A guide roller turns on two ball bearings between two steel side sheets whose inner faces are 88 mm apart. An M10 class 8.8 bolt passes through everything and is tightened to about 28 kN. Design the sleeve that fills one half of the gap round the bolt; a second, identical one comes from the other side and meets it in the middle.

Measured from that middle: the roller's faces are at 20 mm, and a 15 x 32 x 9 bearing sits flush inside each. The bearing's inner ring is 20.4 mm across at its rim. The sheet is at 44 mm.

The bolt's clamping force must not reach the bearings, and the roller must stay free to turn. Its radial load is up to 900 N. Four rollers a machine make 1,600 sleeves a year.

The bolt's 28 kN has to pass from sheet to sheet through the sleeves alone. The narrowest place is the face where the two meet. There the 14.99 mm seat, with its 0.5 mm chamfer and 10.3 mm bore, leaves 70 mm². That is about 400 MPa, which would crush mild steel, so the sleeve is turned from 42CrMo4 bar, bought quenched and tempered. At this diameter that yields at 750 MPa or more; soft-annealed bar yields near 400 MPa and won't do.

The seat takes the bearing with a sliding fit. It is 20.1 mm long, while the roller's face is at 20 mm. Each shoulder therefore stands 0.1 mm off its bearing, and tightening the bolt can't pinch the inner rings.

Beyond the shoulder the diameter is 20 mm, just under the inner ring's 20.4, so it can't touch the seal. That thicker part runs to the sheet and gives the bolt's force a wider footing.

Overall length is 44 mm, faced in a collet, because two of them set the gap. Blackening adds almost nothing to the fits.

The part in OpenSCAD (millimetres):

```openscad
// Long sleeve.

$fn = 96;

SMALL_BEARING = [15, 20.4, 32, 9];  // 6002: bore, inner ring, outside, width
SEAT_PLAY = 0.01;
EDGE = 0.5;  // lead-in at bores, seats and shaft ends
SIDE_GAP = 88;
ROLLER_W = 40;
SLEEVE_D = 20;
SLEEVE_BORE = 10.3;
SLEEVE_FLOAT = 0.1;

SMALL_SEAT = SMALL_BEARING[0] - SEAT_PLAY;

// Revolves a profile of [diameter, z] about z.
module turned(profile) {
    rotate_extrude()
        polygon([for (p = profile) [p[0] / 2, p[1]]]);
}

// Two sleeves meet inside a roller, so that the bolt doesn't load its bearings.
function sleeve_profile(gap) =
    let (shoulder = ROLLER_W / 2 + SLEEVE_FLOAT)
    [
        [SMALL_SEAT - 2 * EDGE, 0],
        [SMALL_SEAT, EDGE],
        [SMALL_SEAT, shoulder],
        [SLEEVE_D, shoulder],
        [SLEEVE_D, gap / 2 - EDGE],
        [SLEEVE_D - 2 * EDGE, gap / 2]
    ];

turned(concat(
    [[SLEEVE_BORE, 0]],
    sleeve_profile(SIDE_GAP),
    [[SLEEVE_BORE, SIDE_GAP / 2]]
));
```
